This is the outer cover of a window cleaning robot that is carried by hand and posted in parcels; 100,000 are needed a year. With x across, y along and z from the glass, it closes at z 30 over a 2.5 mm lip on the tray (half circles of radius 70.65 about (0, ±73)), and 2.9 mm screws rise from wells that end at z 42, at ±(37, 118), ±(−47, 105) and ±(51, 0). It clears a central fan drum, 55 × 74, with wires up to z 75, and eight cable plugs beyond the drum's ends (within x ±35, at y ±48 to ±70), which reach z 58.4 and their wires z 70, presses on a battery's foam at z 50 round (50, −48), passes a 4 mm cord at (0, ±137.2), and carries a 9 mm jack at (0, −109), a button ring at (0, −90.5), a window over lamps at (±10.7, 96), a central badge, and exhaust grilles 99.4 long at x ±35.8 and 33.4 wide at y ±65.5, reaching z 68.8.

Only the fan and the plugs beyond its ends need height (the plugs would stand 2.6 mm into the deck's ceiling at z 55.8), so the shell is a flat deck at z 58 with a spine that rises to about z 83 over the drum. The spine's steep sides and ends are where the exhaust can leave, and they give the hand a grip.

I mould it in ABS with a 2.2 mm wall: tough enough for parcels, and it comes out of the mould with its finished surface. The core reaches up through the four grille openings and the two cord holes, so nothing needs a slide. Behind each grille a lip backs its upper edge against gripping fingers.

Six bosses of 6.2 mm come down to z 42 for the screws. Their core holes run on until 1.5 mm of shell is left over them: if they stopped 2 mm short of the ceiling, at z 53.8, boss and deck would make a lump up to 4.2 mm thick, which would leave a sink mark on the deck. The roots have a radius of 0.6 mm, on the slope too, because a boss with a sharp root cracks there first when a parcel is dropped. The holes end at z 56.5 at ±(51, 0), but at z 55.2 at ±(−47, 105) and z 54.3 at ±(37, 118), where the shell slopes down to its shoulder and a deeper hole would come too near the outside or break through. Two ribs end at z 49.3 and squeeze the battery's foam by 0.7 mm. The window lies in a recess 0.7 mm deep, with a small pocket where the window's gate leaves its stub. The jack's hole has a flat, so the jack can't turn when its nut is tightened.

CAD program (build123d, mm):

```python
"""Top shell."""

import math
from functools import cache
from build123d import *

LENGTH, WIDTH = 290, 144
END_R = WIDTH / 2
WHEEL_Y = LENGTH / 2 - END_R
DRAFT = 0.6
CORNER_R, ROOT_R = 1, 0.6  # of the inside corners round the spine's crown, and under the ledge and at the screw bosses' roots
ROOT_SINK = 0.05  # the bosses' round roots start this deep in the wall, so that they meet its inside cleanly
SHELL_WALL = 2.2
SEAM_Z, LEDGE_Z, SHOULDER_Z, DECK_Z, CROWN_Z = 30, 38, 52.5, 58, 84
CEILING_Z = DECK_Z - SHELL_WALL
LEDGE_R, SHOULDER_R, DECK_R = 69.8, 64.8, 56.5
DOME_ACROSS_R, DOME_ALONG_R = 100, 366
WAIST_X, FLANK_R, FLANK_LEAN = 35.8, 283, 17
BAY_Y, BAY_X, BAY_FLARE, BAY_LEAN, BAY_CORNER = 65.5, 21, 16, 7, 4
SPINE_EDGE_R = 2
DISH_D, DISH_Z, DISH_EDGE_R = 44, 80.8, 1.5
SIDE_SLOT_L, END_SLOT_L, SLOT_TOP_Z, SLOT_LAP = 100, 34, 69, 0.5
VENT_D, VENT_PITCH, VENT_Y, VENT_ROWS = 2.2, 4.35, 76, ((51, 15), (47, 14))
NOTCH_W, NOTCH_Y, ROPE_D, ROPE_Y, ROPE_TOP_Z = 13, 138, 5, 137.2, 48
RECESS = 0.7
RECESS_Z = DECK_Z - RECESS
BUTTON_Y, JACK_Y, OVAL_W, OVAL_BEVEL = -90.5, -109, 21.4, 45
LIP_H, LIP_R = 2.5, 70.65
WINDOW_Y0, WINDOW_Y1, WINDOW_Y2, WINDOW_X0, WINDOW_X1 = 69.5, 106.5, 113.4, 16.6, 27.4
WINDOW_LAND = 4
WINDOW_GATE_W, VESTIGE_ROOM = 4, 0.6
DISC_SPIGOT_D = 12
BEZEL_HOLE_D = 15.6
JACK_D = 9
GRILLE_T = 1.8
GRILLE_Z, BACKING_Z, BACKING_T = CEILING_Z - 1.1, 67, 1.4
PEG_D, SIDE_PEGS, END_PEGS = 2, ((41.2, -30), (41.2, 30)), ((-11, 69.5), (11, 69.5))
WALL = 2
BASE_Z = 19
FLOOR_Z = BASE_Z + WALL
BOSS_D = 6.2
PILOT_D = 2.3
TUBE_Z = 42
SHELL_SCREWS = [(s * x, s * y) for s in (1, -1) for x, y in ((37, 118), (-47, 105), (51, 0))]
CORE_TOPS = (54.3, 55.2, 56.5)  # the screws' core holes end here at each end, and leave 1.5 of shell
BATTERY_AT = (50, -48)
BATTERY_L = 76
BATTERY_H = 25
PAD_T = 2
ENDS = (Rot(0, 0, 0), Rot(0, 0, 180))
ON_AXLE = Pos(0, WHEEL_Y)
FLANK_CENTRE = (WAIST_X + FLANK_R, 0)
CUT = Mode.SUBTRACT


def tan(degrees):
    return math.tan(math.radians(degrees))


def both_ends(points):
    return [(s * x, s * y) for s in (1, -1) for x, y in points]


def turned(profile, mode=Mode.ADD):
    """Revolves a profile of (radius, z) corners about Z; a third number rounds its corner."""
    section = Face(Wire.make_polygon([(r, 0, z) for r, z, *_ in profile]))
    for r, z, radius in (corner for corner in profile if len(corner) == 3):
        section = section.fillet_2d(radius, [section.vertices().sort_by_distance((r, 0, z))[0]])
    add(Solid.revolve(section, 360, Axis.Z), mode=mode)


def prism(outline, z0, z1, draft=DRAFT, mode=Mode.ADD):
    """Extrudes an outline from z0 to z1; it narrows toward z1 by the draft."""
    way = Vector(0, 0, z1 - z0)
    solid = Solid.extrude(outline.face().moved(Pos(0, 0, z0)), way)
    if draft:
        sides = [f for f in solid.faces() if abs(f.normal_at().Z) < 0.5]
        solid = solid.draft(sides, Plane((0, 0, z0), z_dir=way), draft)
    add(solid, mode=mode)


def post(d, z0, z1, draft=DRAFT, mode=Mode.ADD):
    """A round post that stands on z0 and is d across at its tip z1."""
    turned([(0, z0), (d / 2 + abs(z1 - z0) * tan(draft), z0), (d / 2, z1), (0, z1)], mode)


def boss(d, z0, z1, draft=DRAFT):
    """A post with a rounded root."""
    root, sunk = d / 2 + abs(z1 - z0) * tan(draft), z0 - math.copysign(0.5, z1 - z0)
    turned([(0, sunk), (root + ROOT_R + 0.1, sunk), (root + ROOT_R + 0.1, z0), (root, z0, ROOT_R), (d / 2, z1), (0, z1)])


def hole(d, mouth, floor, draft=0.0, lead_in=0.0):
    """A hole that is d across at its mouth."""
    way = math.copysign(lead_in, floor - mouth)
    entry = [(d / 2 + lead_in, mouth), (d / 2, mouth + way)] if lead_in else [(d / 2, mouth)]
    turned([(0, mouth), *entry, (d / 2 - abs(floor - mouth) * tan(draft), floor), (0, floor)], CUT)


def pilot(mouth, floor):
    """The cored hole for a 2.9 thread-forming screw."""
    hole(PILOT_D, mouth, floor, 0.5, 0.3)


def box_plan(x0, x1, y0, y1, corner=0.0):
    with BuildSketch() as plan:
        with Locations(((x0 + x1) / 2, (y0 + y1) / 2)):
            RectangleRounded(x1 - x0, y1 - y0, corner) if corner else Rectangle(x1 - x0, y1 - y0)
    return plan.sketch


def pad_plan(length, width, corner=0.0):
    return box_plan(-length / 2, length / 2, -width / 2, width / 2, corner)


def oval_body(section):
    """Carries a section, symmetric about X = 0, round the robot's oval."""
    half = split(section, Plane.YZ, mode=Mode.PRIVATE).face().moved(Rot(90, 0, 0))
    with BuildPart() as body:
        add(Solid.extrude(section.face().moved(Pos(0, -WHEEL_Y) * Rot(90, 0, 0)), Vector(0, 2 * WHEEL_Y, 0)))
        with Locations(*(end * ON_AXLE for end in ENDS)):
            add(Solid.revolve(half, 180, Axis.Z))
    return body.part


def oval_plan(r):
    with BuildSketch() as plan:
        SlotCenterToCenter(2 * WHEEL_Y, 2 * r, rotation=90)
    return plan.sketch


def notch_plan(width, y):
    """A round-ended tongue from y out past the end of the body."""
    with BuildSketch() as plan:
        with Locations((0, y + 15)):
            SlotOverall(30, width, rotation=90)
    return plan.sketch


@cache
def shell_body(inset):
    """Rim, ledge, leaning wall, bevelled shoulder and flat deck."""
    foot_z = SEAM_Z - 8
    corners = [(END_R + 8 * tan(1), foot_z, 0), (END_R - 7.5 * tan(1), LEDGE_Z - 0.5, 1.2), (LEDGE_R, LEDGE_Z, 0.6), (SHOULDER_R, SHOULDER_Z, 8), (DECK_R, DECK_Z, 4)]
    with BuildSketch() as section:
        Polygon(*[c[:2] for c in corners], *[(-x, z) for x, z, _ in corners[::-1]], align=None)
        for x, z, radius in corners[1:]:
            fillet([v for v in section.vertices() if math.dist((abs(v.X), v.Y), (x, z)) < 0.01], radius)
        if inset:  # the second offset rounds the inside corner under the ledge
            offset(amount=-inset - ROOT_R)
            offset(amount=ROOT_R)
        add(box_plan(-WIDTH, WIDTH, 0, SEAM_Z - inset), mode=CUT)
    return oval_body(section.sketch)


def bay_plan(grow):
    far = LENGTH / 2
    with BuildSketch() as plan:
        spread = BAY_X + (far - BAY_Y) * tan(BAY_FLARE)
        Polygon((-BAY_X, BAY_Y), (BAY_X, BAY_Y), (spread, far), (-spread, far), align=None)
        fillet(plan.vertices(), BAY_CORNER)
        offset(amount=grow)
    return plan.sketch


@cache
def spine(inset):
    """The dome, cut to an X by two flanks and two bays."""
    low, high = BASE_Z, CROWN_Z + 2
    with BuildPart() as dome:
        swing = Axis((0, 0, CROWN_Z - DOME_ALONG_R), (1, 0, 0))
        with BuildSketch(Plane(Pos(swing.position) * Rot(60, 0, 0))):
            with Locations(Pos(0, DOME_ALONG_R - DOME_ACROSS_R) * Rot(0, 0, -90)):
                Circle(DOME_ACROSS_R - inset)
        revolve(axis=swing, revolution_arc=60)
        prism(pad_plan(LENGTH, 2 * (WHEEL_Y + DECK_R - 10)), low, high, 0, Mode.INTERSECT)
        flank = [(FLANK_R + inset / math.cos(math.radians(FLANK_LEAN)) + (z - DECK_Z) * tan(FLANK_LEAN), z) for z in (low - 1, high)]
        with Locations(*(end * Pos(*FLANK_CENTRE) for end in ENDS)):
            turned([(0, low - 1), *flank, (0, high)], CUT)
        with Locations(*ENDS):
            prism(bay_plan(inset + (high - DECK_Z) * tan(BAY_LEAN)), high, DECK_Z - 10, BAY_LEAN, CUT)
        if inset in (0, SHELL_WALL):
            crown = dome.faces().sort_by(SortBy.AREA).filter_by(GeomType.TORUS)[-1]
            fillet([e for e in crown.edges() if e.position_at(0.5).Z > DECK_Z + 2 - inset], CORNER_R if inset else SPINE_EDGE_R)
        split(bisect_by=Plane.XY.offset(DECK_Z - inset - 0.3))
    return dome.part


@cache
def skin(inset=0.0):
    """The shell's outer form, or the form that lies so far inside it."""
    with BuildPart() as form:
        add(shell_body(inset))
        add(spine(inset))
        dish_r, dish_z = DISH_D / 2 - 1 + inset / 2, DISH_Z - inset
        with Locations(Rot(0, 0, 135)):
            turned([(0, dish_z), (dish_r, dish_z), (dish_r + 5 * tan(25), dish_z + 5), (0, dish_z + 5)], CUT)
        if not inset:
            fillet([e for e in form.edges(Select.NEW) if e.geom_type != GeomType.LINE and e.position_at(0.5).Z > DISH_Z + 0.2], DISH_EDGE_R)
        floor_z = SEAM_Z + LIP_H + SHELL_WALL - inset
        with Locations(*ENDS):
            prism(notch_plan(NOTCH_W + 2 * inset + 1.4, NOTCH_Y - inset - 0.7), DECK_Z, floor_z, 1.7, CUT)
    return form.part


def flank_band(outward, inward, length):
    """A strip along the foot of the spine's flank."""
    with BuildSketch() as plan:
        with Locations(FLANK_CENTRE):
            Circle(FLANK_R + inward)
            Circle(FLANK_R - outward, mode=CUT)
        add(box_plan(0, END_R, -length / 2, length / 2), mode=Mode.INTERSECT)
    return plan.sketch


@cache
def outlet_slots():
    """The two side outlets and the two end slots, open down to the deck."""
    with BuildPart() as slots:
        with Locations(*ENDS):
            prism(flank_band(SLOT_LAP, 7, SIDE_SLOT_L), CEILING_Z - 1, SLOT_TOP_Z, 1)
            prism(box_plan(-END_SLOT_L / 2, END_SLOT_L / 2, BAY_Y - 6, BAY_Y + SLOT_LAP), CEILING_Z - 1, SLOT_TOP_Z, 1)
    return slots.part


def window_plan(grow=0.0):
    with BuildSketch() as plan:
        with BuildLine():
            Polyline((-WINDOW_X1, WINDOW_Y1), (-WINDOW_X0, WINDOW_Y0), (WINDOW_X0, WINDOW_Y0), (WINDOW_X1, WINDOW_Y1))
            ThreePointArc((WINDOW_X1, WINDOW_Y1), (0, WINDOW_Y2), (-WINDOW_X1, WINDOW_Y1))
        make_face()
        if grow:
            offset(amount=grow, kind=Kind.INTERSECTION)
        fillet(plan.vertices(), 2.5)
    return plan.sketch


def jack_plan(play=0.0):
    """The jack's thread has a flat, which stops it turning in the shell."""
    with BuildSketch() as plan:
        Circle(JACK_D / 2 + play)
        add(box_plan(JACK_D / 2 - 0.5 + play, JACK_D, -JACK_D, JACK_D), mode=CUT)
    return plan.sketch


def vent_holes():
    places = []
    for radius, count in VENT_ROWS:
        for k in range(count):
            x = (k - (count - 1) / 2) * VENT_PITCH
            places.append((x, VENT_Y + math.sqrt(radius**2 - x**2)))
    return both_ends(places)


def rope_ways():
    """The rope holes run up behind the wall of each notch and open into it."""
    with BuildPart() as ways:
        with Locations(*both_ends([(0, ROPE_Y)])):
            turned([(0, SEAM_Z), (ROPE_D / 2 + 0.1, SEAM_Z), (ROPE_D / 2 - 0.1, ROPE_TOP_Z - 1.5), (ROPE_D / 2 - 1.6, ROPE_TOP_Z), (0, ROPE_TOP_Z)])
    return ways.part


def bevel_roots():
    """The round roots of one end's two bosses on the slant of the shoulder. The strip that joins them lies inside the wall."""
    r0, r1, slope = DECK_R - 6.5, SHOULDER_R - 1.3, (DECK_Z - SHOULDER_Z) / (SHOULDER_R - DECK_R)
    slant = [(r, DECK_Z - (r - DECK_R) * slope - (SHELL_WALL - ROOT_SINK) * math.hypot(1, slope)) for r in (r0, r1)]
    with BuildPart() as roots:
        with Locations(ON_AXLE):
            turned([*slant, (r1, DECK_Z + 5), (r0, DECK_Z + 5)])
        with Locations(*(Pos(x, y) * Rot(0, 0, math.degrees(math.atan2(y - WHEEL_Y, x))) for x, y in SHELL_SCREWS[:2])):
            post(BOSS_D - 2 * ROOT_SINK, DECK_Z, TUBE_Z + 1)
        fillet([e for e in roots.edges() if e.geom_type not in (GeomType.LINE, GeomType.CIRCLE)], ROOT_R)
        prism(box_plan(-END_R, END_R, WHEEL_Y + 25, LENGTH / 2), TUBE_Z, CROWN_Z, 0, Mode.INTERSECT)
    return roots.part


@cache
def make_top_shell():
    with BuildPart() as inside:  # screw bosses and the ribs that hold the battery down
        with Locations(*SHELL_SCREWS):
            boss(BOSS_D, CEILING_Z + ROOT_SINK, TUBE_Z)
        with Locations(*ENDS):
            add(bevel_roots())
        with Locations(Pos(*BATTERY_AT)):
            with GridLocations(0, BATTERY_L / 2, 1, 2):
                prism(box_plan(-2, 6, -0.75, 0.75), DECK_Z, FLOOR_Z + BATTERY_H + 1.65 * PAD_T)
        add(shell_body(SHELL_WALL / 2), mode=Mode.INTERSECT)
    with BuildPart() as sleeves:  # round the rope holes
        with Locations(*both_ends([(0, ROPE_Y)])):
            post(ROPE_D + 3, DECK_Z, SEAM_Z + LIP_H)
        add(skin(SHELL_WALL / 2), mode=Mode.INTERSECT)
    with BuildPart() as backing:  # lips behind the grilles, which take the fingers that grip the spine
        side, end = (GRILLE_T + 0.5 + (SLOT_TOP_Z - DECK_Z) * tan(lean) for lean in (FLANK_LEAN, BAY_LEAN))
        with Locations(ENDS[1]):
            prism(flank_band(-side, side + BACKING_T, SIDE_SLOT_L - 12), BACKING_Z, DISH_Z, -DRAFT)
            prism(box_plan(3 - END_SLOT_L / 2, END_SLOT_L / 2 - 3, BAY_Y - end - BACKING_T, BAY_Y - end), BACKING_Z, DISH_Z, -DRAFT)
        add(spine(SHELL_WALL / 2), mode=Mode.INTERSECT)
    with BuildPart() as shell:
        add(skin())
        add(skin(SHELL_WALL), mode=CUT)
        prism(oval_plan(LIP_R + 0.15), SEAM_Z, SEAM_Z + LIP_H, 0, CUT)
        add(inside.part)
        for place, top in zip(SHELL_SCREWS, 2 * CORE_TOPS):  # the core holes run on into the shell, against sink marks
            with Locations(place):
                pilot(TUBE_Z, top)
        add(sleeves.part)
        add(outlet_slots(), mode=CUT)
        with Locations(*ENDS):
            add(backing.part)
        with Locations(*both_ends(SIDE_PEGS + END_PEGS)):
            post(PEG_D, CEILING_Z, GRILLE_Z, 0)
        # Window seat and opening
        prism(window_plan(0.15), DECK_Z, RECESS_Z, 0, CUT)
        with Locations((0, WINDOW_Y0)):  # a pocket for the vestige of the window's gate
            prism(pad_plan(WINDOW_GATE_W + 2 * VESTIGE_ROOM, 2 * VESTIGE_ROOM, 0.3), DECK_Z, RECESS_Z, 0, CUT)
        prism(window_plan(-WINDOW_LAND), DECK_Z, CEILING_Z, 0, CUT)
        # Oval recess with the holes for button and jack
        with BuildSketch(mode=Mode.PRIVATE) as oval:
            with Locations((0, (BUTTON_Y + JACK_Y) / 2 + 0.5)):
                SlotCenterToCenter(BUTTON_Y - JACK_Y - 1, OVAL_W, rotation=90)
        prism(oval.sketch, DECK_Z, RECESS_Z, OVAL_BEVEL, CUT)
        with Locations((0, BUTTON_Y)):
            hole(BEZEL_HOLE_D, DECK_Z, CEILING_Z)
        with Locations((0, JACK_Y)):
            prism(jack_plan(0.1), DECK_Z, CEILING_Z, 0, CUT)
        hole(DISC_SPIGOT_D + 0.2, DISH_Z, DISH_Z - SHELL_WALL)
        with Locations(*vent_holes()):
            hole(VENT_D, DECK_Z + 1, CEILING_Z - 1)
        add(rope_ways(), mode=CUT)
    return shell.part


result = make_top_shell()
```
